To park a robot's washing brush, a vertical M8 screw pushes down on a 25 mm cross tube and tips the brush up, with a reaction of 520 N. Design the block that holds this screw on the inner face of a side frame; the datum is the midpoint between two level M5 x 25 screws, 16 mm apart, that come through 12 mm of frame and bracket. The tube's top starts 34.5 mm below this point. While it sinks 8 mm, its axis moves from 6 to 13 mm along the frame, toward the brush. Brackets on the tube stand 7 to 12 mm inward of the frame; their top edge is 10 mm below the datum at 17.5 mm toward the brush, and slopes down at 43 degrees away from the brush. It gets wet, and 600 are needed a year.

The tube's axis shifts along the frame as it sinks, so I put the M8 thread 9.5 mm toward the brush, the middle of that path. The screw then stays within 4 mm of the tube's crown at both ends.

Inward, the thread sits 29 mm from the frame. That clears the brackets, and also the ends of the two M5 holes, which are threaded 15 mm deep for screws that enter by 13.

The block is sawn from 6061 flat bar and tapped in a jig: 35 mm along the frame, 15 mm high and 38 mm inward. Its underside passes over the brackets with about 2 mm to spare. This leaves 4 mm of metal beside the M8 thread and 5 mm beyond it, and 15 mm of thread for the screw.

The reaction tries to lever the block off the frame with 520 N x 29 mm = 15 N m. Against half the block's height, 7.5 mm, the two M5 screws share 2 kN, which is well within their reach.

The part in FreeCAD (millimetres):

```python
"""Lift block. Stands on the side frame with z inward and y down."""

import math
import FreeCAD as App
import Part
from FreeCAD import Vector

G14 = 13.157
G38 = 16.662
PITCH = {3: 0.5, 4: 0.7, 5: 0.8, 6: 1.0, 8: 1.25, 10: 1.5, 12: 1.5, G14: 1.337, 14: 1.0, 16: 1.5, G38: 1.337, 18: 1.0, 20: 1.5, 22: 1.5}
TAP_DRILL = {4: 3.3, 5: 4.2, 6: 5.0, 8: 6.8, 10: 8.5}
ARM_X = 499
ARM_SCREW_DX = 8
LIFT_W, LIFT_T, LIFT_L, LIFT_THREAD = 35, 15, 38, 15  # block of the screw that bears on the yoke to set or park the head
LIFT_X = 508.5
LIFT_IN = 29


def drilled_hole(d, depth, thread=0, thread_depth=0):
    """A blind hole down from z = 0 that ends in the drill's point, with the thread at its major diameter."""
    down = Vector(0, 0, -1)
    hole = Part.makeCylinder(d / 2, depth, Vector(0, 0, 0), down)
    hole = hole.fuse(Part.makeCone(d / 2, 0, 0.3 * d, Vector(0, 0, -depth), down))
    if thread:
        hole = hole.fuse(Part.makeCylinder(thread / 2, thread_depth, Vector(0, 0, 0), down))
    return hole.removeSplitter()


def drill_depth(d, thread_depth):
    return thread_depth + math.ceil(2 * PITCH[d])


def tapped_hole(d, depth):
    return drilled_hole(TAP_DRILL[d], drill_depth(d, depth), d, depth)


LIFT_AT = Vector(ARM_X - LIFT_X, -LIFT_T / 2, LIFT_IN)

block = Part.makeBox(LIFT_W, LIFT_T, LIFT_L, Vector(-LIFT_W / 2, -LIFT_T / 2, 0))
for s in (-1, 1):
    hole = tapped_hole(5, LIFT_THREAD).rotated(Vector(0, 0, 0), Vector(1, 0, 0), 180)
    block = block.cut(hole.translated(Vector(s * ARM_SCREW_DX, 0, 0)))
block = block.cut(Part.makeCylinder(4, LIFT_T, LIFT_AT, Vector(0, 1, 0)))  # M8

result = block.removeSplitter()
Part.show(result)
```
